- Function: backs a diaphragm, guides the lower end of a piston and stops it at rest.
- Datum: the face toward the diaphragm, height 0.
- Below: lies on a flat shoulder, in a pilot bore of 18.8. The diaphragm and its film press on it within 9.4 diameter.
- Piston: stainless, stem 4.47 across, rising and falling 0.5. Its shoulder, 7 across, must rest at height 2.2. The diaphragm has to flex round the stem at height 0 without a sharp edge.
- Above: a threaded cage with a 15 H7 bore presses on it at height 1.4, outside 15.6 diameter, with about 3,000 N. That bore holds the piston's second guide, 15 higher, so both bores must be in line.
- Pressure 100 bar; the spring rests up to 81 N on it.
- Dry and greased. 20,000 a year.

Two bores in different parts must line up, so the bush takes its centre from the cage and not from the pilot. A 14.98 mm register enters the 15 mm bore with 0.02 mm of play, while the 18.5 mm rim has 0.3 mm in its pilot.

I turn it from C360 brass, which cuts cleanly and runs well against a stainless stem. Stop face, register, rim and bore are cut in one chucking.

The bore is 4.5 mm, 0.03 mm over the stem. Its lower edge is rounded 0.8 mm for the diaphragm and its upper edge broken 0.3 mm, which leaves 1.1 mm of straight guide. That is enough to centre the stem, because the other guide takes the tilt.

At 100 bar the face round the bore sees (69.4 - 15.9) mm² × 10 MPa = 535 N, well under the clamping force. The middle is the full 2.2 mm thick, and only the clamped rim is 1.4 mm.

The model, in CadQuery:

```python
"""Guide bush."""

import cadquery as cq

BREAK = 0.3  # broken edges
BUSH_D, BUSH_H, BUSH_RIM = 18.5, 2.2, 1.4
BORE_D, CAGE_BORE = 4.5, 15  # both H7; 15.9 mm2 give 8 N at 5 bar and 80 N at 50 bar
REGISTER_D = CAGE_BORE - 0.02  # brings the two bores in line
EDGE_R = 0.8  # on bore and piston: the diaphragm flexes over twice this width


def section(*points):
    """Half section of a round piece, from (diameter, height) points."""
    return cq.Workplane("XZ").polyline([(d / 2, z) for d, z in points]).close()


BUSH_OUTSIDE = [
    (BUSH_D - 2 * BREAK, 0), (BUSH_D, BREAK), (BUSH_D, BUSH_RIM), (REGISTER_D, BUSH_RIM),
    (REGISTER_D, BUSH_H - BREAK / 2), (REGISTER_D - BREAK, BUSH_H)]

bush = (
    section((0, 0), *BUSH_OUTSIDE, (0, BUSH_H))
    .revolve(360, (0, 0), (0, 1))
    .faces(">Z").workplane(origin=(0, 0, 0))
    .hole(BORE_D)
)
bush = bush.faces("<Z").edges(cq.selectors.RadiusNthSelector(0)).fillet(EDGE_R)
bush = bush.faces(">Z").edges(cq.selectors.RadiusNthSelector(0)).chamfer(BREAK)

result = bush
```
